- Carries the front end of a roof bar across to the side wall of a rover's welded frame.
- Datum: centreline y = 0, x forward, z above ground, mm. One side described; the other is its reflection.
- Roof bar: 20 mm square tube with a 1.5 mm wall. Its end face lies in the plane x = 256, from y 215.5 to 240.6 and z 655 to 675.
- Side wall: inner face at y = 274.8, reaching forward to x = 276. From z 655 to 666 a notch for a hinge's nut cuts it back to x = 268.
- A roof opening runs along the bar's inner edge, 37° outward from straight ahead, and continues past (256, 215.5). Nothing may stand in it.
- Roof skin above, underside at z 678.8.
- Load: a cover's hinge on the bar, at most 1.1 N m.
- Damp surroundings.
- Forty a year.

The bar stops 34 mm short of the wall, so a short cross piece has to catch its whole end face. I use the bar's own stock, 20 mm square 6063 tube with a 1.5 mm wall. Tops and undersides then line up for welding. Strength doesn't set the size: 1.1 N m on a section modulus of 637 mm³ is under 2 MPa.

The outer end is sawn square to meet the wall. At the notch, 11 mm of the tube's front wall has nothing to be welded to. That stretch stays free of weld, to leave the nut its room; even with half the section modulus lost, the stress would stay under 4 MPa. A square inner end would either miss part of the bar or stick out into the roof opening. A 37° mitre carries the bar's inner edge straight on, so the rear wall starts at y 215.5 and the front wall at 230.6. The centreline length is 51.7 mm. Two saw cuts finish the piece, and turning it over makes it fit the other side.

CAD program (build123d, mm):

```python
"""Corner stub. Here x runs outward along the tube, y to the rear and z up.
The origin is the middle of the mitre, which sits at x 266, y 223.1, z 665.2 on the rover."""

import math
from functools import cache
from build123d import *

def tan(angle):
    return math.tan(math.radians(angle))


HULL_W = 560
SKIN = 1.2
WALL_Y = HULL_W / 2
V_APEX = -30
V_ANGLE = 37
TUBE = 20
TUBE_WALL = 1.5
PLATE_T = 3
SHELL_PLAY = 1
PLATE_OUT = WALL_Y - SKIN - SHELL_PLAY
PLATE_IN = PLATE_OUT - PLATE_T
STUB_X = 256


def outline(*points, plane=Plane.XY):
    """A polygon; a third number rounds that corner."""
    with BuildSketch(plane) as sketch:
        Polygon(*[p[:2] for p in points], align=None)
        for p in points:
            if len(p) > 2 and p[2]:
                fillet(sketch.vertices().sort_by_distance((*p[:2], 0))[0], p[2])
    return sketch.sketch


def sawn_tube(width, height, length, start=0, end=0, wall=TUBE_WALL):
    """Rectangular tube along X from 0, with mitres about Z."""
    with BuildPart() as tube:
        half = width / 2
        extrude(outline((-half * tan(start), -half), (length - half * tan(end), -half), (length + half * tan(end), half), (half * tan(start), half)),
                height / 2, both=True)
        Box(3 * length, width - 2 * wall, height - 2 * wall, mode=Mode.SUBTRACT)
    return tube.part


STUB_START = (STUB_X + TUBE / 2 - V_APEX) * tan(V_ANGLE)


@cache
def make_corner_stub():
    return sawn_tube(TUBE, TUBE, PLATE_IN - STUB_START, -V_ANGLE)


result = make_corner_stub()
```
